Inside a robot's elbow, this wall keeps the grease of a gear room away from the cables. The datum is its seat in the housing. Towards the dry side the barrel is 158 mm in diameter, with four M4 threads on a 149 mm circle. Towards the gears there is a pilot bore of 135 mm with a step 1.6 mm deep for a 2 mm O-ring; nothing may reach more than 4 mm past the seat there. A hollow spindle of 50 mm diameter passes through the middle at up to 70 rpm and ends 14 mm on the dry side. It runs in a standard 50 × 72 × 8 lip seal. The wall also holds a cable clip by one M5 screw, 48.5 mm from the axis. 500 are made a year.

Two seals have to share one axis: the O-ring in the housing and the lip on the spindle. Turning both seats in 6061 bar gives that directly, and the screw holes are milled afterwards.

The disc is 157 mm across and 6 mm thick. A spigot of 134.9 mm, 3 mm long, centres it and stays inside the 4 mm allowed. The disc closes the O-ring's step and squeezes the 2 mm cord to 1.6 mm.

The lip seal is deeper than the disc, so a hub of 84 mm diameter rises to 10.3 mm round it. The seal rests on a shoulder with a 64 mm bore, which clears the spindle by 7 mm all round.

The clip's M5 thread has the full 9 mm of disc and spigot to hold in. It comes out in the grease, so its screw is set with sealing thread lock.

CAD program (build123d, mm):

```python
"""J4 partition."""

import math
from collections import namedtuple
from build123d import *

STOCK = 3
LEAD = 0.4
EDGE_BREAK = 0.3  # how far a countersink reaches past the edge of its hole
EASY = 0.1
Thread = namedtuple("Thread", "pitch core clearance head key sink")
THREADS = {2.5: Thread(0.45, 2.05, 2.9, 4.5, 2, 5), 3: Thread(0.5, 2.5, 3.4, 5.5, 2.5, 6), 4: Thread(0.7, 3.3, 4.5, 7, 3, 8), 5: Thread(0.8, 4.2, 5.5, 8.5, 4, 9.5),
           6: Thread(1, 5, 6.6, 10, 5, 11), 8: Thread(1.25, 6.8, 9, 13, 6, 14), 10: Thread(1.5, 8.5, 11, 16, 8, 18), 9.728: Thread(0.907, 8.8, 10, 10, 5, 14),
           12: Thread(1, 11, 12.4, 18, 10, 20), 20: Thread(1.5, 18.5, 20.4, 30, 17, 33), 28: Thread(1, 27, 29, 0, 0, 0)}  # from 12 up, the fine threads of fittings and sleeves
Key = namedtuple("Key", "width length in_shaft in_hub")
KEYS = {8: Key(2, 8, 1.2, 1), 14: Key(5, 16, 3, 2.3), 19: Key(6, 20, 3.5, 2.8)}  # DIN 6885 A, by shaft
P_CLIP_LEG = 7
LEADS_D = 13
TUBE_SEAL = (50, 72, 8)
PARTITION_D = 158
PARTITION_T = 6
PARTITION_CIRCLE = 149
PARTITION_PILOT = 135
PARTITION_SPIGOT = 3
X = Vector(1, 0, 0)
Z = Vector(0, 0, 1)
DRILL_POINT, LARGEST_DRILL = math.tan(math.radians(20)), 25  # larger drills are flat
Faced = namedtuple("Faced", "plane corners stock", defaults=[STOCK + 4])  # an open face: the stock above the plane goes
Pocket = namedtuple("Pocket", "plane corners depth")  # the plane is its floor
Profiled = namedtuple("Profiled", "plane corners depth stock")  # above the plane, all that lies outside the outline goes
Slit = namedtuple("Slit", "plane corners width")
Seat = namedtuple("Seat", "spots up d depth lead cored fits", defaults=[LEAD, 0, False])  # a round seat with a flat floor; one with a lead-in is a fit
Drilled = namedtuple("Drilled", "spots up d depth")
Reamed = namedtuple("Reamed", "spots up d depth")
Tapped = namedtuple("Tapped", "spots up d depth drilled", defaults=[0])
Funnel = namedtuple("Funnel", "spots up d")  # a cone of 60 degrees
Sunk = namedtuple("Sunk", "spots up d")  # a countersink breaks the mouth of a hole of this size
Groove = namedtuple("Groove", "spots up d depth bore")  # for a circlip
Keyway = namedtuple("Keyway", "shaft z")  # on the +x side of a shaft along z


def sin(degrees):
    return math.sin(math.radians(degrees))


def cos(degrees):
    return math.cos(math.radians(degrees))


def tan(degrees):
    return math.tan(math.radians(degrees))


def frame(origin, up, across=None):
    """A plane that looks along up; upright planes have their y pointing to the sky."""
    up = Vector(up).normalized()
    return Plane(origin, across or (X if abs(up.Z) > 0.999 else Z.cross(up)), up)


def on(plane, points):
    return [plane.from_local_coords(Vector(*p)) for p in points]


def bolt_circle(plane, d, count, first=None):
    first = 180 / count if first is None else first
    return on(plane, [(d / 2 * cos(first + 360 * k / count), d / 2 * sin(first + 360 * k / count)) for k in range(count)])


def turns(corners):
    """Each corner (x, y, radius) of an outline, with the ways in and out of it."""
    points = [Vector(x, y) for x, y, _ in corners]
    return [(p, (p - points[k - 1]).normalized(), (points[(k + 1) % len(points)] - p).normalized(), corners[k][2]) for k, p in enumerate(points)]


def corner_arcs(corners):
    """Start, middle and end of each corner's arc, and its radius, negative where it turns right."""
    arcs = []
    for p, a, b, r in turns(corners):
        half = a.get_angle(b) / 2
        middle = p + (b - a).normalized() * (r / cos(half) - r) if r else p
        arcs.append((p - a * r * tan(half), middle, p + b * r * tan(half), math.copysign(r, a.cross(b).Z)))
    return arcs


def inset(corners, by):
    """An anticlockwise outline moved inward."""
    moved = [(p + Z.cross(a + b) * (by / (1 + a.dot(b))), r and max(r - by * math.copysign(1, a.cross(b).Z), 1)) for p, a, b, r in turns(corners)]
    return [(p.X, p.Y, r) for p, r in moved]


def outline(corners, plane=Plane.XY):
    arcs, edges = corner_arcs(corners), []
    for k, (start, middle, end, r) in enumerate(arcs):
        if arcs[k - 1][2] != start:
            edges.append(Edge.make_line(arcs[k - 1][2], start))
        if r:
            edges.append(Edge.make_three_point_arc(start, middle, end))
    return plane * Face(Wire(edges))


def steps(z, *rows):
    """A turned contour as points (diameter, z): it starts at z, and each row is a diameter and the z where it ends."""
    points = []
    for d, end in rows:
        points += [(d, z), (d, end)]
        z = end
    return points


Turned = namedtuple("Turned", "outside inside lead", defaults=[(), LEAD])


def half_section(shape):
    """The half section (radius, z) of a turned piece, anticlockwise, with a chamfer on each square edge."""
    inside = shape.inside or [(0, shape.outside[0][1]), (0, shape.outside[-1][1])]
    corners = [(d / 2, z, 0) for d, z in [*shape.outside, *inside[::-1]]]
    points = []
    for k, (p, a, b, _) in enumerate(turns(corners)):
        size = min(shape.lead, *(0.45 * math.dist(corners[k], corners[(k + j) % len(corners)]) for j in (-1, 1)))
        points += [p - a * size, p + b * size] if p.X and size > 0.1 and a.cross(b).Z > 0.99 else [p]
    return [(p.X, p.Y) for p in points]


def profile(points):
    """A sketch of points (radius, z), to be revolved about z."""
    with BuildSketch(Plane.XZ) as sketch:
        Polygon(*points, align=None)
    return sketch.sketch


def turned(shape):
    return profile(half_section(shape))


def drill_depth(hole):
    """How deep the drill goes under a tap or a reamer."""
    if isinstance(hole, Tapped):
        return hole.drilled or hole.depth + 2.5 * THREADS[hole.d].pitch
    return hole.depth + isinstance(hole, Reamed)


def hole_section(hole):
    r = hole.d / 2
    if isinstance(hole, (Seat, Groove)):
        lead = getattr(hole, "lead", 0)
        return [*([(r + lead, 0)] if lead else []), (r, -lead), (r, -hole.depth), (0, -hole.depth)]
    if isinstance(hole, Sunk):
        return [(r + EDGE_BREAK, 0), (0, -r - EDGE_BREAK)]
    if isinstance(hole, Funnel):
        return [(r, 0), (0, -r / tan(30))]
    core, deep = THREADS[hole.d].core / 2 if isinstance(hole, Tapped) else r, drill_depth(hole)
    return [(r, 0), *([(r, -hole.depth), (core, -hole.depth)] if core < r else []), (core, -deep), (0, -deep - core * DRILL_POINT * (2 * core <= LARGEST_DRILL))]


def keyway_plane(way):
    return Plane((way.shaft / 2 - KEYS[way.shaft].in_shaft, 0, way.z), Z, X)


def machine(features):
    """Cuts the features out of the part that is being built."""
    for feature in features:
        if isinstance(feature, (Faced, Pocket, Slit)):
            extrude(outline(feature.corners, feature.plane), feature[2], dir=feature.plane.z_dir, mode=Mode.SUBTRACT, clean=False)
        elif isinstance(feature, Profiled):
            waste = outline(inset(feature.corners, -feature.stock), feature.plane) - outline(feature.corners, feature.plane)
            extrude(waste, feature.depth, dir=feature.plane.z_dir, mode=Mode.SUBTRACT)
        elif isinstance(feature, Keyway):
            with BuildSketch(keyway_plane(feature)) as slot:
                SlotOverall(KEYS[feature.shaft].length, KEYS[feature.shaft].width)
            extrude(slot.sketch, feature.shaft, mode=Mode.SUBTRACT)
        else:
            section = Face(Wire.make_polygon([(r, 0, z) for r, z in [(0, 0), *hole_section(feature)]]))
            cutter = Solid.revolve(section, 360, Axis.Z)
            add([frame(spot, feature.up).location * cutter for spot in feature.spots], mode=Mode.SUBTRACT, clean=False)


Round = namedtuple("Round", "shape features", defaults=[()])  # turned, then milled


def clearance(spots, up, screw, depth):
    return Drilled(spots, up, THREADS[screw].clearance, depth + 0.5)


def clip_screw(d):
    return X * (d / 2 + P_CLIP_LEG)


PARTITION_HUB, PARTITION_CLIP = TUBE_SEAL[2] + 2.3, frame((-62, 0, PARTITION_T), Z)
PARTITION = Round(Turned(steps(-PARTITION_SPIGOT, (PARTITION_PILOT - EASY, 0), (PARTITION_D - 1, PARTITION_T), (TUBE_SEAL[1] + 12, PARTITION_HUB)),
                         steps(-PARTITION_SPIGOT, (TUBE_SEAL[0] + 14, 2), (TUBE_SEAL[1], PARTITION_HUB))),
                  [clearance(bolt_circle(Plane.XY.offset(PARTITION_T), PARTITION_CIRCLE, 4), Z, 4, PARTITION_T)])
PARTITION_HOLES = [Tapped(on(PARTITION_CLIP, [clip_screw(LEADS_D)]), Z, 5, PARTITION_T + PARTITION_SPIGOT + 2)]
piece = Round(PARTITION.shape, PARTITION.features + PARTITION_HOLES)

with BuildPart() as part:
    revolve(turned(piece.shape), Axis.Z)
    machine(piece.features)

result = part.part
```
